A scroll pump's moving scroll rides on a crank pin through two bearings, 52 mm outside, pressed into its hub. This part keeps them there. The datum is the bearings' exposed face, which stands 0.8 mm proud of the hub so that the bearings, not the hub, are gripped.

The hub is 74 mm across, with four M4 threads on a 31.5 mm radius at 45°, 135°, 225° and 315°. The outer ring's flat face runs from 46.3 to 50 mm diameter. The inner ring, 33.5 mm across, turns and must stay free. Away from the bearings, a 42 mm collar, 4.5 mm off centre, passes 5 mm from the datum, and a counterweight's rim sweeps round at 80 mm diameter. Vacuum pulls the scroll off its bearings with 1,200 N, and this part must hold it even if the press fit slips. It runs warm, in air, with 4,000 made a year.

A flat ring does the job, cut by laser from C45 plate. At 76 mm outside it covers the hub and stays 2 mm inside the counterweight's rim. The 45 mm bore covers the whole flat of the outer ring and clears the inner ring by nearly 6 mm all round.

Thickness is limited by the collar 5 mm away; 4 mm leaves 1 mm of air.

The vacuum's pull is only 300 N a screw, but tightening loads the ring harder, because it bridges the 0.8 mm gap to the hub. With 2 kN in each screw, 8 kN acts on a 6.5 mm lever. The hoop bending moment is 8,000 × 6.5 / 2π = 8.3 N m, or about 280 MPa across a screw hole. Mild steel would yield and lose its grip, so the ring is hardened and tempered. The four holes are 4.5 mm, plain clearance for M4.

The model, in OpenSCAD:

```openscad
// Retainer.

$fn = 192;

HUB_R = 37;
WASHER_T = 4;
RETAINER_BORE = 45;
RETAINER_SCREWS_R = 31.5;
CLEAR_4 = 4.5;
eps = 0.01;

module tube(outer, bore, z0, z1) {
    translate([0, 0, z0])
        difference() {
            cylinder(h = z1 - z0, d = outer);
            translate([0, 0, -eps])
                cylinder(h = z1 - z0 + 2 * eps, d = bore);
        }
}

difference() {
    tube(2 * HUB_R + 2, RETAINER_BORE, 0, WASHER_T);
    for (a = [45 : 90 : 315])
        rotate([0, 0, a])
            translate([RETAINER_SCREWS_R, 0, -eps])
                cylinder(h = WASHER_T + 2 * eps, d = CLEAR_4);
}
```
